A linear actuator slides the spray sleeve of a water cannon. Hold that actuator on the nozzle's flange. 40 a year.

Origin on the jet's axis, at the flange's front face; x points to the actuator. The flange is 178 mm across, and the nozzle's body rises from it 138 mm across. Two of the flange's M8 screws, at x 66.7, y ±38.5, can be made longer to hold this part.

The actuator's axis is at x 120, parallel to the jet. Its case lies behind the flange's face and ends level with it. A 30 mm nose points forward, with an M6 thread on each side at y ±32.

It normally pushes or pulls with about 400 N, but gives 3 kN if the sleeve jams. Everything is soaked in use.

A flat plate on the flange is enough, because flange and actuator end in the same plane. I cut it from 10 mm 304, which stands the constant wetting without paint under the screws.

The inner edge is an arc of 139 mm that follows the nozzle's body with 0.5 mm to spare, so the plate reaches both M8 screws. From x 52 it runs out to 144, 104 mm wide, with large 20 mm radii at the free corners. A 31 mm hole takes the actuator's nose and two 6.6 mm holes its screws.

The weak section is the line through the M8 holes, where the arc leaves only 47 mm of width. At 400 N it sees 27 MPa. At a 3 kN jam, with a 53 mm lever, it reaches about 204 MPa, close to the material's proof stress. I accept that for a rare jam; the drive's current limit should keep below it.

The model, in build123d:

```python
"""Actuator bracket."""

from math import cos, hypot, radians, sin
from build123d import *

SIDES = (1, -1)  # right, left
CUT = Mode.SUBTRACT
CLEAR = {3: 3.4, 4: 4.5, 5: 5.5, 6: 6.6, 8: 9, 10: 11, 12: 13.5, 16: 17.5, 20: 21}


def polar(r, angle, centre=(0, 0)):
    return centre[0] + r * cos(radians(angle)), centre[1] + r * sin(radians(angle))


def circle_of(count, d, first=0, centre=(0, 0)):
    return [polar(d / 2, first + 360 * k / count, centre) for k in range(count)]


NECK_SCREWS = circle_of(6, 154, 30)
SLIDE_D = 136
ACTUATOR_N = 120
BRACKET_PLATE = 10
ACTUATOR_SCREWS = [(ACTUATOR_N, s * 32) for s in SIDES]


def level(z):
    return Plane.XY.offset(z)


def outline(points, on=Plane.XY):
    """A closed outline; a third number rounds that corner."""
    with BuildSketch(on) as s:
        Polygon(*[p[:2] for p in points], align=None)
        for r in {p[2] for p in points if len(p) > 2}:
            fillet([v for v in s.vertices() if any(p[2:] == (r,) and hypot(v.X - p[0], v.Y - p[1]) < 1e-4 for p in points)], r)
    return s.sketch


def prism(points, depth, on=Plane.XY, mode=Mode.ADD):
    extrude(outline(points, on), depth, dir=on.z_dir, mode=mode)


def rounds(d, places, depth, on=Plane.XY, mode=Mode.ADD):
    with BuildSketch(on) as s:
        with Locations(*places):
            Circle(d / 2)
    extrude(s.sketch, depth, dir=on.z_dir, mode=mode)


def holes(d, places, depth, on):
    """From the plane into the piece."""
    rounds(d, places, -depth, on, CUT)


O = [(0, 0)]
ACTUATOR_BRACKET_SCREWS = [NECK_SCREWS[0], NECK_SCREWS[-1]]

with BuildPart() as p:
    prism([(52, -52, 4), (ACTUATOR_N + 24, -52, 20), (ACTUATOR_N + 24, 52, 20), (52, 52, 4)], BRACKET_PLATE)
    holes(SLIDE_D + 3, O, BRACKET_PLATE, level(BRACKET_PLATE))
    holes(CLEAR[8], ACTUATOR_BRACKET_SCREWS, BRACKET_PLATE, level(BRACKET_PLATE))
    holes(31, [(ACTUATOR_N, 0)], BRACKET_PLATE, level(BRACKET_PLATE))
    holes(CLEAR[6], ACTUATOR_SCREWS, BRACKET_PLATE, level(BRACKET_PLATE))

result = p.part
```
